Design a spacer that fills the place of a change gear on a drive shaft when the gear is not in use.

Distances run outward from the shaft's collar, which is 30 mm in diameter. The shaft is 18 mm in diameter as far as a shoulder at 30 mm, with a 6 mm key standing 2.5 mm proud from 2.5 to 27.5 mm. Beyond a narrower neck, an M14 thread runs from 34 to 57 mm. A washer 4 mm thick and 37 mm across, with a 14.5 mm hole, and a nut 12.8 mm high clamp the stack.

Two arrangements must both clamp firmly, with the nut fully on the thread: two identical spacers, or one spacer with a gear 12 to 20 mm wide. The gear may sit inside or outside the spacer. Operators swap these with oily fingers. Two go on each machine, so the order is 1,200 a year.

The width decides this part. With a 12 mm gear, 12 + L must stand out past the shoulder at 30 mm, or the washer bears on the shaft and clamps nothing, so L is more than 18 mm. The nut then also starts beyond 34 mm, on the thread. With a 20 mm gear, 20 + L + 16.8 must stay within 57 mm, so L is at most 20.2 mm. I take 19 mm, which leaves the washer 1 mm clear of the shoulder. Two spacers with washer and nut then end at 54.8 mm, also on the thread.

The bore is 18 mm, with a broached keyway 6 mm wide and 2.8 mm deep, so the spacer slides over the key in either position.

Outside, 37 ribs of module 1 give a 39 mm diameter that oily fingers can grip. They are hobbed on the turned blank. One rim is bevelled 1 mm. Free-cutting steel is strong enough for a piece that is only squeezed, and it is blackened.

The model, in CadQuery:

```python
"""Ribbed spacer."""

from math import acos, cos, degrees, pi, radians, sin, tan
import cadquery as cq

EDGE = 0.5
BACKLASH = 0.1
CHANGE_D = 18
SPACER_L = 19
RIBS = 37
RIB_M = 1


def polar(r, angle):
    return r * cos(radians(angle)), r * sin(radians(angle))


def tip_d(module, count):
    return module * (count + 2)


def teeth(module, count, length):
    """A wheel with 20 degree involute teeth; a tooth lies on +x."""
    r = module * count / 2
    base, root, tip = r * cos(radians(20)), r - 1.25 * module, r + module
    low = max(base, root)
    mid = (low + tip) / 2

    def involute(radius):
        a = acos(min(base / radius, 1))
        return tan(a) - a

    def flank(radius):
        return degrees((pi * r / count - BACKLASH) / 2 / r + involute(r) - involute(radius))

    outline = cq.Workplane("XY").moveTo(*polar(root, -flank(low)))
    for k in range(count):
        at = 360 * k / count
        if low > root:
            outline = outline.lineTo(*polar(low, at - flank(low)))
        outline = (
            outline
            .threePointArc(polar(mid, at - flank(mid)), polar(tip, at - flank(tip)))
            .threePointArc(polar(tip, at), polar(tip, at + flank(tip)))
            .threePointArc(polar(mid, at + flank(mid)), polar(low, at + flank(low)))
        )
        if low > root:
            outline = outline.lineTo(*polar(root, at + flank(low)))
        outline = outline.threePointArc(
            polar(root, at + 180 / count), polar(root, at + 360 / count - flank(low))
        )
    return outline.close().extrude(length)


# A round blank, chamfered at the foot and in the bore; its outside stands clear of the rib tips
tip_r = tip_d(RIB_M, RIBS) / 2
bore_r = CHANGE_D / 2
blank = (
    cq.Workplane("XZ")
    .polyline([
        (bore_r + EDGE, 0),
        (tip_r - 1, 0),
        (tip_r + 1, 2),
        (tip_r + 1, SPACER_L),
        (bore_r + EDGE, SPACER_L),
        (bore_r, SPACER_L - EDGE),
        (bore_r, EDGE),
    ])
    .close()
    .revolve(360, (0, 0), (0, 1))
)

keyway = cq.Workplane("XY").box(bore_r + 2.8, 6, 600, centered=(False, True, True))

spacer = teeth(RIB_M, RIBS, SPACER_L).intersect(blank).cut(keyway)

result = spacer
```
